A servo motor turns a robot's first axis through a gear pair, and its pinion is wanted. All lengths are from the motor's flange. The shaft is 22 mm thick with a 6 mm key, has a shoulder at 8 mm and ends at 45 mm with an M6 thread. The mating gear has module 2, 84 teeth and 20° pressure angle; it lies from 28 to 46 mm, with its axis 110 mm away. The pinion goes in on the motor's shaft, through a 62 mm bore. The peak torque is 15 N m, reversing, at up to 4,000 rpm, in grease. Play at the teeth shows at the torch. The yearly need is 100.

The centre distance fixes the teeth: 2 × 110 / 2 - 84 = 26. The tip circle is then 56 mm and passes the 62 mm bore with 3 mm all round.

At peak the teeth carry 15 / 0.026 = 580 N. Over 18 mm of common width that is about 47 MPa at the root, so wear and play matter more than strength. I turn it from 42CrMo4, hob it, harden the teeth by induction and grind them. The teeth are thinned by only 0.08 mm.

They run from 27 to 46 mm, 1 mm wider than the gear. Behind them a 36 mm hub reaches back to the shaft's shoulder. It is thinner than the 47 mm root circle, so the hob runs out freely. The front face stands 1 mm past the shaft's end, so that an end washer clamps the pinion against the shoulder and not the shaft.

The part in build123d (millimetres):

```python
"""J1 pinion."""

import math
from collections import namedtuple
from functools import cache
from build123d import *

LEAD_IN = 0.5  # chamfer at the mouth of a fit
Motor = namedtuple("Motor", "frame length cap_d cap_l pilot pilot_h pcd screw flange shaft shaft_l key")
J1_MOTOR = Motor(130, 175, 100, 30, 110, 5, 145, 8, 12, 22, 45, 6)
J1_GEARS = (2, 26, 84)
BACKLASH = 0.08
SHAFT_COLLAR = 3
J1_GEAR_W = 18
UP = (0, 0, 1)


def polar(r, angle, about=(0, 0)):
    return about[0] + r * math.cos(math.radians(angle)), about[1] + r * math.sin(math.radians(angle))


def outline(corners):
    """A face through corners (x, y) or (x, y, radius)."""
    points, runs = [Vector(c[0], c[1]) for c in corners], []
    for k, (p, corner) in enumerate(zip(points, corners)):
        a, b = (points[k - 1] - p).normalized(), (points[(k + 1) % len(points)] - p).normalized()
        r, half = corner[2] if len(corner) > 2 else 0, math.acos(max(-1, min(1, a.dot(b)))) / 2
        runs.append((p + a * (r / math.tan(half)), p + (a + b).normalized() * (r / math.sin(half) - r), p + b * (r / math.tan(half))) if r else (p,))
    return closed(runs)


def closed(runs):
    """A face from points and three-point arcs, joined by lines."""
    edges = []
    for run, after in zip(runs, runs[1:] + runs[:1]):
        if len(run) == 3:
            edges.append(Edge.make_three_point_arc(*run))
        if (after[0] - run[-1]).length > 1e-6:
            edges.append(Edge.make_line(run[-1], after[0]))
    face = Face(Wire(edges))
    return face if face.normal_at().Z > 0 else -face


def oblong(x0, x1, y0, y1, r=0):
    return outline([(x0, y0, r), (x1, y0, r), (x1, y1, r), (x0, y1, r)])


def block(x0, x1, y0, y1, z0, z1, r=0, mode=Mode.ADD):
    """Adds a box between those bounds, its upright edges rounded by r."""
    return extrude(Pos(0, 0, z0) * oblong(x0, x1, y0, y1, r), z1 - z0, dir=UP, mode=mode)


def turned(profile, plane=Plane.XY, mode=Mode.ADD):
    """Adds the solid of revolution of profile [(radius, z), ...] about the plane's z."""
    return revolve(plane.location * (Plane.XZ * outline(profile)), Axis(plane.origin, plane.z_dir), mode=mode)


def rod(d, z0, z1, plane=Plane.XY, bore=0, mode=Mode.ADD):
    return turned([(bore / 2, z0), (d / 2, z0), (d / 2, z1), (bore / 2, z1)], plane, mode)


def gear_outline(module, teeth, backlash, start=0):
    """Involute teeth, 20 degrees; a tooth's middle lies at the angle start."""
    pitch = module * teeth / 2
    base, root, tip = pitch * math.cos(math.radians(20)), pitch - 1.25 * module, pitch + module
    involute = lambda r: math.tan(a := math.acos(min(base / r, 1))) - a
    half = lambda r: math.degrees((math.pi * module / 2 - backlash) / (2 * pitch) + involute(pitch) - involute(r))
    foot, runs = max(base, root + 0.4 * module), []
    heel = half(foot) + math.degrees(0.18 * module / root)
    for k in range(teeth):
        point = lambda r, angle: Vector(*polar(r, start + 360 * k / teeth + angle))
        flank = [(foot, half(foot)), (pitch, half(pitch)), (tip, half(tip))]
        runs += [(point(root, -heel),), tuple(point(r, -a) for r, a in flank), tuple(point(r, a) for r, a in flank[::-1]), (point(root, heel),)]
    return closed(runs)


def keyed_bore(motor, z0, z1):
    rod(motor.shaft, z0, z1, mode=Mode.SUBTRACT)
    block(0, motor.shaft / 2 + motor.key * 0.46, -motor.key / 2, motor.key / 2, z0, z1, mode=Mode.SUBTRACT)


def pinion_profile(module, teeth, width, motor):
    """z = 0 at the motor's flange. The hub bears on the shaft's collar, and the end washer on the toothed face."""
    bore, tip, back, face = motor.shaft / 2, module * (teeth + 2) / 2, motor.pilot_h + SHAFT_COLLAR, motor.shaft_l + 1
    return [(bore, back + LEAD_IN), (bore + LEAD_IN, back), (bore + 7, back), (bore + 7, face - width), (tip, face - width), (tip, face), (bore, face)]


def pinion(module, teeth, width, motor):
    face = motor.shaft_l + 1
    with BuildPart() as gear:
        turned(pinion_profile(module, teeth, width, motor)[:4] + [(motor.shaft / 2, face - width)])
        extrude(Pos(0, 0, face - width) * gear_outline(module, teeth, BACKLASH), width, dir=UP)
        keyed_bore(motor, 0, face)
    return gear.part


@cache
def make_j1_pinion():
    return pinion(J1_GEARS[0], J1_GEARS[1], J1_GEAR_W + 1, J1_MOTOR)


result = make_j1_pinion()
```
